A motor's terminal box stands on a machined pad, and the joint has to keep out hosed water (IP65) and oil mist. The two metal faces must still touch, because they carry the earth.

- Groove in the box's foot: about 3.6 wide and 1.6 deep, following a rectangle of 76 x 30 with corners of 5, measured on its centre line.
- Four M5 screws at (±31, ±9) from the middle of that rectangle pull the faces together. Screws and cable holes all lie inside it.
- The joint is warm, and is opened only for repair.
- 2,500 a year.

Rubber fills a groove by spreading, not by shrinking, so the section is chosen by area. A strip 2.3 wide and 2 thick has 4.6 mm². The groove has about 5.8, so it is 80% full and the metal faces can close.

Closing them squeezes the gasket from 2 to 1.6, which is 20%. It then widens to about 2.9 and still has room at its sides.

NBR stands the oil. The shape is flat, so it is cut from sheet on a steel-rule die, which needs no mould. It follows the groove's centre line as one closed loop, with corners of 6.15 outside and 3.85 inside, so there is no joint to leak.

The part in CadQuery (millimetres):

```python
"""Neck gasket."""

import cadquery as cq

NECK_SEAL, NECK_GASKET_W, NECK_GASKET_T = (76, 30, 5), 2.3, 2  # centre line, as width, length and corner


def seal_prism(offset):
    """Prism within the neck's seal line, offset outward from its centre line."""
    width, length, corner = NECK_SEAL
    return (
        cq.Workplane("XY")
        .rect(width + 2 * offset, length + 2 * offset)
        .extrude(NECK_GASKET_T)
        .edges("|Z")
        .fillet(corner + offset)
    )


result = seal_prism(NECK_GASKET_W / 2).cut(seal_prism(-NECK_GASKET_W / 2))
```
